Please design the screen across the outlet of a small fan. It keeps fingers out of the blades and closes the opening against radio noise: no hole wider than 6 mm in any direction.

The air's axis is the datum. On one side lies the fan's end face, 40 mm square with a 38 mm bore, in which the hub, 22.5 mm across, turns 1.2 mm behind the face; on the other a thin flat spring frame with a round window of 37.4 mm, which earths your part. Four M3 screws at ±16, ±16 mm clamp the stack, and two 1.4 mm pegs at ±18, -12.6 mm locate it. The whole slides into a bay 40.8 mm square.

The fan moves 5.5 l/s and has little pressure to spare, so aim to lose no more than about 50 Pa. Air up to 55 °C. Yearly need: 100,000.

Hexagons leave the most open area for a given web. At 5.2 mm across flats, with corners rounded by 0.3, they measure 5.9 at their widest. Webs of 0.6 mm between them leave 35 holes, 819 mm² in all, or 72% of the bore. But the hub shuts off the middle and the spring frame trims the rim, so only some 475 mm² lie open to the ring of air round the hub, 64% of it. At 5.5 l/s the air passes there at 11.6 m/s, and so open a plate costs about 0.62 of a velocity head: 0.62 x 0.5 x 1.15 x 11.6² = 48 Pa.

Hexagons of 4.3 mm with webs of 0.8 are easier to punch, but leave only some 355 mm² open to the ring. The air then passes at 15.5 m/s, and one velocity head, about what a half-open plate costs, is 0.5 x 1.15 x 15.5² = 138 Pa. That misses the 50 Pa by nearly 90.

I stamp it from hard 301 stainless strip, 0.6 mm thick: bare metal that earths through the clamped face and needs no plating. Neighbouring holes are punched at different stations of the progressive die, and even so a web that only equals the thickness is the least I would punch. Tumbling takes the burrs off.

The plate is 39.6 mm square with 2.5 mm corners, 0.6 clear of the bay on each side. The holes stop about 3 mm short of the 3.4 mm screw holes, so the clamped corners stay solid. The pegs get 1.6 mm holes, 1.2 mm from the nearest hexagons.

CAD program (FreeCAD, mm):

```python
"""Guard."""

import FreeCAD as App
import Part
from FreeCAD import Vector
from math import cos, hypot, radians, sin

HOLES = 32
SCREW_HOLE = 3.4
PEGS = [(-18, -12.6), (18, -12.6)]
PEG_HOLE = 1.55
GUARD, GUARD_T, GUARD_R = 39.6, 0.6, 2.5
VENT, VENT_WEB, VENT_FIELD, VENT_SQUARE = 5.2, 0.6, 18.2, 16.8  # hexagons, and the reach of their middles
CORNERS = [(y * HOLES / 2, z * HOLES / 2) for y in (-1, 1) for z in (-1, 1)]


def fixing_holes():
    """Diameter and place of each hole in guard and EMI spring."""
    return [(SCREW_HOLE, corner) for corner in CORNERS] + [(PEG_HOLE + 0.05, peg) for peg in PEGS]


def vents():
    """Middle of each of the guard's hexagons."""
    pitch = VENT + VENT_WEB
    grid = [(pitch * j * sin(radians(60)), pitch * (i + j / 2)) for i in range(-5, 6) for j in range(-4, 5)]
    return [v for v in grid if hypot(*v) < VENT_FIELD and max(map(abs, v)) < VENT_SQUARE]


def round_uprights(shape, radius):
    """Fillet the edges that run along Z."""
    uprights = [e for e in shape.Edges if abs(e.Vertexes[0].Z - e.Vertexes[-1].Z) > GUARD_T / 2]
    return shape.makeFillet(radius, uprights)


reach = VENT / cos(radians(30)) / 2
points = [Vector(reach * cos(radians(a)), reach * sin(radians(a)), 0) for a in range(0, 360, 60)]
hexagon = Part.Face(Part.makePolygon(points + points[:1])).extrude(Vector(0, 0, GUARD_T))
hexagon = round_uprights(hexagon, VENT_WEB / 2)
hexagons = [hexagon.translated(Vector(x, y, 0)) for x, y in vents()]

part = Part.makeBox(GUARD, GUARD, GUARD_T, Vector(-GUARD / 2, -GUARD / 2, 0))
part = round_uprights(part, GUARD_R)
holes = [Part.makeCylinder(d / 2, GUARD_T, Vector(x, y, 0)) for d, (x, y) in fixing_holes()]

result = part.cut(holes + hexagons)
Part.show(result)
```
